Please design the visible foot of a robot's neck, where chest and neck meet. Heights count from the top of the neck plate, on the neck's turning axis.

The plate has four M3 threads at x = ±38, y = ±28. The front and back chest shells end round a hole of 83.6 mm, and their screw lugs rest 3 mm above the plate on the same four screws. The back shell has a slot 65 mm wide, from the hole rearward to y = 56, so that it can slide off past a lifting eye; your piece must close that slot level with the 3 mm shell. On the middle line the shell's top is level at height 14 as far as y = 42, and falls to height 3 at y = 72.

The neck turns ±60 degrees inside. It is 50 across from height 36 and 58 across from height 45.5. Below that, cables loop round an actuator head of 40 mm, which reaches from height 13 to 28. They swing out widest under it, to a radius of about 31 mm at height 9.

It carries no load but a passing hand. Indoors, painted to match; 20 a year.

A flange, a curved funnel and a tongue that follows the chest's form would be slow to mill, and 20 a year pays for no mould. Printed PA12 makes them in one piece.

The foot is a 3 mm flange of 88 x 80 mm. The shells' lugs rest on it, so the four M3 screws clamp everything and the collar needs none of its own.

From 83 mm at the foot, 0.3 mm inside the shells all round, the wall draws in to a tube of 58 mm, flush with the neck above. The tube ends at height 45, half a millimetre under the turning part. Its 52 mm bore clears the 50 mm hub by 1 mm a side. Lower down the bore is 77 mm wide, which leaves the cables their loop.

The tongue is 64.4 mm wide, with 0.3 mm gaps in the slot, and continues the chest's crown. Two fine grooves mark a seam before and behind.

CAD program (CadQuery, mm):

```python
"""Neck collar. Foot of the neck, clamped under both chest shells; its tongue closes the slot of the back.

The top of the neck plate, from which the brief counts heights, lies at z = 274 here.
"""

import math
import cadquery as cq

TORSO_Z = 1165
NECK_Z = 1475
SEAM = 0.3  # gap on each side of the tongue
SCORE, SCORE_WIDTH = 0.6, 0.8  # panel lines in the covers
CHEST = (  # rows are z, x0, x1, y0, y1, n
    (0, -70, 70, -72, 78, 3),
    (9, -83, 83, -88, 92, 3.4),
    (30, -94, 94, -98, 101, 3.6),
    (57, -105, 105, -103, 104, 3.6),
    (102, -119, 119, -105, 106, 3.5),
    (146, -128, 128, -105, 106, 3.4),
    (191, -130, 130, -102, 106, 3.3),
    (232, -125, 125, -95, 104, 3.2),
    (257, -116, 116, -83, 95, 3.1),
    (277, -101, 101, -61, 72, 2.9),
    (288, -78, 78, -38, 42, 2.6),
)


def station(z, x0, x1, y0, y1, n, mid):
    """The outline across Z at z, widest at y = mid. n: 2 an ellipse, 3 full, 6 nearly square."""
    x, half, edges = (x0 + x1) / 2, (x1 - x0) / 2, []
    for high in (y1 - mid, y0 - mid):
        turns = [k * math.pi / 400 for k in range(401)]
        rise = [abs(math.sin(t)) ** (2 / n) if 0 < k < 400 else 0 for k, t in enumerate(turns)]
        wide = [math.copysign(abs(math.cos(t)) ** (2 / n), math.cos(t)) for t in turns]
        fine = [(x + half * w, mid + high * r, z) for w, r in zip(wide, rise)]
        run = [0]
        for a, b in zip(fine, fine[1:]):
            run.append(run[-1] + math.dist(a, b))
        points, i = [cq.Vector(*fine[0])], 0
        for s in (run[-1] * k / 14 for k in range(1, 14)):
            while run[i + 1] <= s:
                i += 1
            a, b = cq.Vector(*fine[i]), cq.Vector(*fine[i + 1])
            points.append(a + (b - a) * ((s - run[i]) / (run[i + 1] - run[i])))
        points.append(cq.Vector(*fine[-1]))
        ways = [cq.Vector(0, math.copysign(run[-1] / 14, way * high), 0) for way in (1, -1)]
        edges.append(cq.Edge.makeSpline(points, tangents=ways, parameters=list(range(15)), scale=False))
    return cq.Wire.assembleEdges(edges)


def even(rows):
    """Rows at even steps, on curves that pass through the given ones and never overshoot them."""
    steps = [math.hypot(b[0] - a[0], max(abs(v - u) for u, v in zip(a[1:5], b[1:5]))) for a, b in zip(rows, rows[1:])]
    rates = [[(v - u) / h for u, v in zip(a, b)] for a, b, h in zip(rows, rows[1:], steps)]
    between = ([2 * p * q / (p + q) if p * q > 0 else 0 for p, q in zip(a, b)] for a, b in zip(rates, rates[1:]))
    slopes, out, count = [rates[0], *between, rates[-1]], [], min(max(round(sum(steps) / 14), 12), 36)
    for i in range(count):
        s, k = i * sum(steps) / (count - 1), 0
        while k < len(steps) - 1 and s > steps[k]:
            s, k = s - steps[k], k + 1
        t, h = s / steps[k], steps[k]
        blend = (1 + 2 * t) * (1 - t) ** 2, t * t * (3 - 2 * t), t * (1 - t) ** 2 * h, t * t * (t - 1) * h
        out.append([sum(w * v for w, v in zip(blend, four)) for four in zip(rows[k], rows[k + 1], slopes[k], slopes[k + 1])])
    return out


def body(rows, wall=0):
    """A smooth solid through rows (place, two ranges across, n). With wall, the room inside, closed flat at both ends."""
    near = [(rows[max(k - 1, 0)], rows[min(k + 1, len(rows) - 1)]) for k in range(len(rows))]
    insets = [[wall * min(math.hypot(1, (b[i] - a[i]) / (b[0] - a[0])), 3) for i in range(1, 5)] for a, b in near]
    rows = [
        (r[0], r[1] + i[0], r[2] - i[1], r[3] + i[2], r[4] - i[3], r[5], (r[3] + r[4]) / 2)
        for r, i in zip(rows, insets)
    ]
    rows[0] = (rows[0][0] + wall, *rows[0][1:])
    rows[-1] = (rows[-1][0] - wall, *rows[-1][1:])
    return cq.Workplane(obj=cq.Solid.makeLoft([station(*r) for r in even(rows)]))


SERVO_LENGTH = 36
TORSO_HALF, TORSO_PLATE = 40, 4  # inner face and thickness of the front and rear plates
TORSO_FACE = TORSO_HALF + TORSO_PLATE
CHEST_WALL = 3
foot = NECK_Z - TORSO_Z - SERVO_LENGTH
COLLAR, COLLAR_FOOT, EYE_SLOT = 83, foot + 3, 32.5
SCREW_CLEARANCE = 3.4  # M3

outer, inner = COLLAR / 2, COLLAR / 2 - CHEST_WALL

# tongue, cut from the shell of the chest
slot = (
    cq.Workplane("XY", origin=(0, 0, COLLAR_FOOT))
    .box(2 * (EYE_SLOT - SEAM), TORSO_FACE + 12, 20, centered=(True, False, False))
    .cut(cq.Workplane("XY", origin=(0, 0, COLLAR_FOOT)).circle((COLLAR - 1) / 2).extrude(20))
)
tongue = body(CHEST).cut(body(CHEST, CHEST_WALL)).intersect(slot)

plate = (
    cq.Workplane("XY", origin=(0, 0, foot))
    .rect(88, 80)
    .extrude(COLLAR_FOOT - foot)
    .edges("|Z")
    .fillet(8)
    .copyWorkplane(cq.Workplane("XY", origin=(0, 0, COLLAR_FOOT)))
    .hole(2 * inner)
    .copyWorkplane(cq.Workplane("XY", origin=(0, 0, COLLAR_FOOT)))
    .rarray(76, 56, 2, 2)
    .hole(SCREW_CLEARANCE)
)

neck = (
    cq.Workplane("XZ")
    .polyline([(outer, foot), (outer, 287), (29, 290), (29, 319), (26, 319), (26, 288), (inner, 284.5), (inner, foot)])
    .close()
    .revolve(360, (0, 0), (0, 1))
    .edges(cq.selectors.NearestToPointSelector((0, 0, 290)))
    .fillet(13)
    .edges(cq.selectors.NearestToPointSelector((0, 0, 288)))
    .fillet(14)
)

# seam before and behind
score_y = (29 - SCORE + 31) / 2
scores = (
    cq.Workplane("XY", origin=(0, 0, 298))
    .pushPoints([(0, score_y), (0, -score_y)])
    .rect(SCORE_WIDTH, 31 - (29 - SCORE))
    .extrude(30)
)

result = plate.union(neck).union(tongue).cut(scores)
```
